Between a robot's roll drive and its wrist lies a hollow forearm, 232 mm from joint face to joint face, which turns with the roll axis and carries four cables of 6 and 7 mm through its middle. Measured from the centre of its rear face, with x forward, y to the left and z up, the roll flange behind is 150 mm across, with a recess 50 wide and 4 deep, four M10 threads on a 126 circle at 45° and a 6 mm clocking pin at y 63; the wrist in front has a recess 66 wide and 4 deep, eight M6 threads on a 92 circle from 22.5° and a 5 mm pin at y 46, and its screws can be reached only from behind the joint. The forearm must bear 970 Nm of bending and 450 Nm of torque in coolant splash, must be light because it hangs far out on the arm, and is made 300 times a year.

Bending and low weight ask for a round tube with a flange at each end. It is sand cast in A356 with a core for the cable way, then turned at both ends.

The neck is 78 mm across with a 6.5 mm wall. Its section modulus is about 24,100 mm³, so the full 970 Nm gives 40 MPa. At the root a cone spreads the load into the flange, which is 18 to 19.5 mm thick, and 16 mm under the bolt heads. The cone is cut away to four ribs, 30 mm wide, so that the M10 heads have room between them.

The wrist screws go in from behind a 12 mm flange. Their 10 mm heads reach in to radius 41, so the flange's back is turned flat from radius 40 outward. Spigots 3.5 mm long centre both ends, and each pin only clocks its joint. A 5 mm hole under the neck drains coolant only while it is lowest and the forearm tips forward. The bore is wider at the root, so a level forearm keeps a pool nearly 6 mm deep there; to empty it, the robot must be parked with the forearm tipped 5° forward and the hole down. Two bosses on top have M6 threads.

The model, in build123d:

```python
"""Forearm tube."""

import math
from dataclasses import dataclass
from functools import cache
from build123d import *

STOCK = 3  # on cast faces that are machined
DRAFT = 1.2  # on cast walls
PRINT = 35  # length of core prints
LEAD_IN = 0.8
PILOT_PLAY = 0.04  # comes off each spigot's diameter
PITCH = {3: 0.5, 4: 0.7, 5: 0.8, 6: 1.0, 8: 1.25, 10: 1.5, 12: 1.75}
TAP_DRILL = {3: 2.5, 4: 3.3, 5: 4.2, 6: 5.0, 8: 6.8, 10: 8.5, 12: 10.2}
CLEARANCE = {3: 3.4, 4: 4.5, 5: 5.5, 6: 6.6, 8: 9, 10: 11, 12: 13.5}
DIAMOND = {4: (3, 6), 5: (4, 6), 6: (4, 8), 8: (6, 10), 10: (8, 10)}  # by the head's diameter: the shank's, and the length of each
POINT = math.tan(math.radians(20))  # height of a 140 degree drill point, for each mm of radius


@dataclass(frozen=True)
class Ring:
    """A bolt circle: so many screws of that size, the first at the start angle."""
    count: int
    circle: float
    size: int
    start: float = 0

    @property
    def spots(self):
        return tuple(polar(self.circle / 2, self.start + 360 * k / self.count) for k in range(self.count))


def polar(radius, angle):
    return radius * math.cos(math.radians(angle)), radius * math.sin(math.radians(angle))


def top(z, x=0, y=0):
    return Plane((x, y, z), (1, 0, 0), (0, 0, 1))


def bottom(z, x=0, y=0):
    return Plane((x, y, z), (1, 0, 0), (0, 0, -1))


def front(x, y=0, z=0):
    return Plane((x, y, z), (0, 1, 0), (1, 0, 0))


def back(x, y=0, z=0):
    return Plane((x, y, z), (0, 1, 0), (-1, 0, 0))


def outline(points):
    """A flat face through points (x, y), or (x, y, radius) where the corner is rounded."""
    with BuildSketch() as sketch:
        with BuildLine():
            Polyline(*[p[:2] for p in points], close=True)
        make_face()
        for p in points:
            if len(p) > 2:
                fillet(sketch.vertices().sort_by_distance((p[0], p[1], 0))[0], p[2])
    face = sketch.face()
    return face if face.normal_at().Z > 0 else -face


def turned(profile, plane=Plane.XY):
    """The solid of a profile (radius, height) about the plane's normal."""
    with BuildPart() as part:
        revolve(Plane.XZ * outline(profile), Axis.Z)
    return plane * part.part


def drafted(face, height, edge=0, angle=DRAFT):
    """A face drawn along its normal with draft, and the far edge rounded."""
    plane = Plane(face.center(), z_dir=face.normal_at())
    with BuildPart() as part:
        extrude(face, height)
        draft(part.faces().sort_by(Axis(plane.origin, plane.z_dir))[1:-1], plane, angle)
        if edge:
            fillet(part.faces().sort_by(Axis(plane.origin, plane.z_dir))[-1].edges(), edge)
    return part.part


def spread(face, reach, edge=0, angle=DRAFT):
    """A face on the parting, drawn both ways with draft."""
    return drafted(face, reach, edge, angle).fuse(drafted(-face, reach, edge, angle))


def blend(casting, shape, radius=4):
    """Adds a boss or pad to the casting that is being built, with a fillet where the two meet."""
    add(shape)
    fillet(casting.edges(Select.NEW), radius)


def slab(x0, x1, y0, y1, radius=0):
    """A rectangle by its limits."""
    return outline([(x, y, radius) if radius else (x, y) for x, y in ((x0, y0), (x1, y0), (x1, y1), (x0, y1))])


@dataclass(frozen=True)
class Holes:
    """Holes into a plane: "drill", "tap" or "ream"; through, or blind with the drill's point; head: a counterbore."""
    name: str
    plane: Plane
    spots: tuple
    d: float
    depth: float
    kind: str = "drill"
    through: bool = False
    head: tuple = ()
    fine: float = 0  # the pitch of a fine thread

    @property
    def pitch(self):
        return self.fine or PITCH.get(self.d, 0)

    @property
    def drill(self):
        return {"drill": self.d, "tap": self.d - self.fine if self.fine else TAP_DRILL.get(self.d), "ream": round(self.d - (0.2 if self.d < 13 else 0.5), 1)}[self.kind]

    @property
    def drilled(self):
        return self.depth + (0 if self.through else {"drill": 0, "tap": 2.5 * self.pitch, "ream": 2}[self.kind])

    def cutter(self):
        r, core = self.d / 2, self.drill / 2
        mouth = [(0, STOCK), (self.head[0] / 2, STOCK), (self.head[0] / 2, -self.head[1]), (r, -self.head[1])] if self.head else [(0, 1), (r, 1)]
        if self.through:
            return turned(mouth + [(r, -self.depth - 1), (0, -self.depth - 1)])
        rest = [] if self.kind == "drill" else [(core, -self.depth), (core, -self.drilled)]
        return turned(mouth + [(r, -self.depth), *rest, (0, -self.drilled - core * POINT)])

    def places(self, lift=0):
        return [self.plane.location * Pos(x, y, lift) for x, y in self.spots]

    def threads(self):
        return [{"male": False, "d": self.d, "pitch": self.pitch, "from": list(p.position), "to": list((p * Pos(0, 0, -self.depth)).position)} for p in self.places() if self.kind == "tap"]


def cleared(name, plane, ring, depth, head=()):
    return Holes(name, plane, ring.spots, CLEARANCE[ring.size], depth, "drill", True, head)


def machine(*features):
    """Cuts holes from the part that is being built."""
    cutters = [(feature.cutter(), feature.places()) for feature in features]
    add([place * cutter for cutter, places in cutters for place in places], mode=Mode.SUBTRACT)


ROLL_R = 75
TUBE_LENGTH = 232
TUBE_FLANGE, NECK_FLANGE = (ROLL_R, 17), (53, 12)  # radius, nominal thickness; the rear one is cast 18 to 19.5 thick, and is 16 under the bolt heads
TUBE_R = (46, 39)
TUBE_WALL = 6.5
TUBE_SPIGOTS, SPIGOT_LENGTH = (50, 66), 3.5
ROOT_CONE, ROOT_RIB = (72, 90), 30  # radius at the flange, and where it runs out; the ribs that are left of it between the bolts
TUBE_BOSSES, TUBE_BOSS_Z = (100, 188), 50
TUBE_BOLTS, NECK_BOLTS = Ring(4, 126, 10, 45), Ring(8, 92, 6, 22.5)
TUBE_DOWEL, NECK_DOWEL = ((TUBE_BOLTS.circle / 2, 0),), ((NECK_BOLTS.circle / 2, 0),)
TUBE_PIN, NECK_PIN = 6, 5
TUBE_BACK = {
    "bolts": cleared("roll flange bolts", back(0), TUBE_BOLTS, TUBE_FLANGE[1] + 3),
    "dowel": Holes("roll flange dowel", back(0), TUBE_DOWEL, TUBE_PIN, DIAMOND[TUBE_PIN][1] + 0.5, "ream"),
}
TUBE_FRONT = {
    "bolts": cleared("wrist screws", front(TUBE_LENGTH), NECK_BOLTS, NECK_FLANGE[1]),
    "dowel": Holes("wrist dowel", front(TUBE_LENGTH), NECK_DOWEL, NECK_PIN, DIAMOND[NECK_PIN][1] + 0.5, "ream"),
    "spot faces": Holes("bolt spot faces", front(TUBE_FLANGE[1] + 1), TUBE_BOLTS.spots, CLEARANCE[TUBE_BOLTS.size], 3, through=True, head=(19, 2)),
}
TUBE_TOP = {"bosses": Holes("fixing bosses", top(TUBE_BOSS_Z), tuple((x, 0) for x in TUBE_BOSSES), 6, 8, "tap")}
TUBE_DRAIN = Holes("drain", bottom(-TUBE_R[1], TUBE_LENGTH - 34), ((0, 0),), 5, TUBE_WALL, through=True)
TUBE_NECK = (TUBE_R[1] + 1, TUBE_LENGTH - NECK_FLANGE[1] - 6)  # where the turned back of the front flange begins


@cache
def tube_skin():
    """The forearm tube as cast, outside: drawn along Z."""
    axis, (rear_r, rear_t), (neck_r, neck_t), end = front(0), TUBE_FLANGE, NECK_FLANGE, TUBE_LENGTH + SPIGOT_LENGTH
    with BuildPart() as skin:
        add(turned([(0, 5), (TUBE_R[0] + 8, 5), (TUBE_R[0] + 8, rear_t - 3), (TUBE_R[0], rear_t + 6, 10), (TUBE_R[1], TUBE_LENGTH - 60, 200), (TUBE_R[1], TUBE_LENGTH - 5), (0, TUBE_LENGTH - 5)], axis))
        for r, x0, x1 in ((rear_r + 2, -SPIGOT_LENGTH - 3.5, rear_t + 2.5), (neck_r + 2, TUBE_LENGTH - neck_t - 3, end + 3)):
            add(turned([(0, x0 - 5), (r, x0 - 5), (r, x1 + 5), (0, x1 + 5)], axis) & spread(slab(x0, x1, -100, 100), r + 5))
        root, (foot, run_out), half = [], ROOT_CONE, ROOT_RIB / 2
        cone = turned([(0, rear_t - 4), (foot, rear_t - 4), (foot, rear_t + 4, 8), (TUBE_R[1] + 2, run_out), (0, run_out)], axis)
        for across, reach in ((rear_r + 10, half), (half + 1, rear_r)):
            root.append(cone & spread(slab(0, run_out + 10, -across, across), reach))
        add(root)
        for x in TUBE_BOSSES:
            blend(skin, turned([(0, 20), (11, 20), (9, TUBE_BOSS_Z, 1.5), (0, TUBE_BOSS_Z)], top(0, x)), 3)
    return skin.part


@cache
def tube_room():
    """The bore of the forearm tube, with a print at each end."""
    rear, neck = TUBE_SPIGOTS[0] / 2 - 7, TUBE_SPIGOTS[1] / 2 - 6
    return turned([(0, -PRINT), (rear, -PRINT), (rear, 8, 4), (TUBE_R[0] - TUBE_WALL - 1, 22, 8), (TUBE_R[1] - TUBE_WALL, TUBE_LENGTH - 60), (TUBE_R[1] - TUBE_WALL, TUBE_LENGTH - 16, 6), (neck, TUBE_LENGTH - 8, 6), (neck, TUBE_LENGTH + PRINT), (0, TUBE_LENGTH + PRINT)], front(0))


def spigot_profile(diameter, flange_r):
    """A turned end, from the axis outward: the spigot's face at 0, its lead-in, and the shoulder behind it."""
    r = (diameter - PILOT_PLAY) / 2
    return [(r - LEAD_IN, 0), (r, -LEAD_IN), (r, -SPIGOT_LENGTH), (flange_r - 1, -SPIGOT_LENGTH), (flange_r, -SPIGOT_LENGTH - 1)]


with BuildPart() as forearm:
    add(tube_skin())
    add(tube_room(), mode=Mode.SUBTRACT)
    for plane, spigot, (r, thick) in ((back(-SPIGOT_LENGTH), TUBE_SPIGOTS[0], TUBE_FLANGE), (front(TUBE_LENGTH + SPIGOT_LENGTH), TUBE_SPIGOTS[1], NECK_FLANGE)):
        add(turned([(0, 0), *spigot_profile(spigot, r), (r, -thick - 10), (r + 8, -thick - 10), (r + 8, 8), (0, 8)], plane), mode=Mode.SUBTRACT)
    add(turned([TUBE_NECK, (NECK_FLANGE[0] + 4, TUBE_NECK[1]), (NECK_FLANGE[0] + 4, TUBE_NECK[1] + 6), (TUBE_NECK[0], TUBE_NECK[1] + 6)], front(0)), mode=Mode.SUBTRACT)
    machine(*TUBE_BACK.values(), *TUBE_FRONT.values(), *TUBE_TOP.values(), TUBE_DRAIN)

result = forearm.part
```
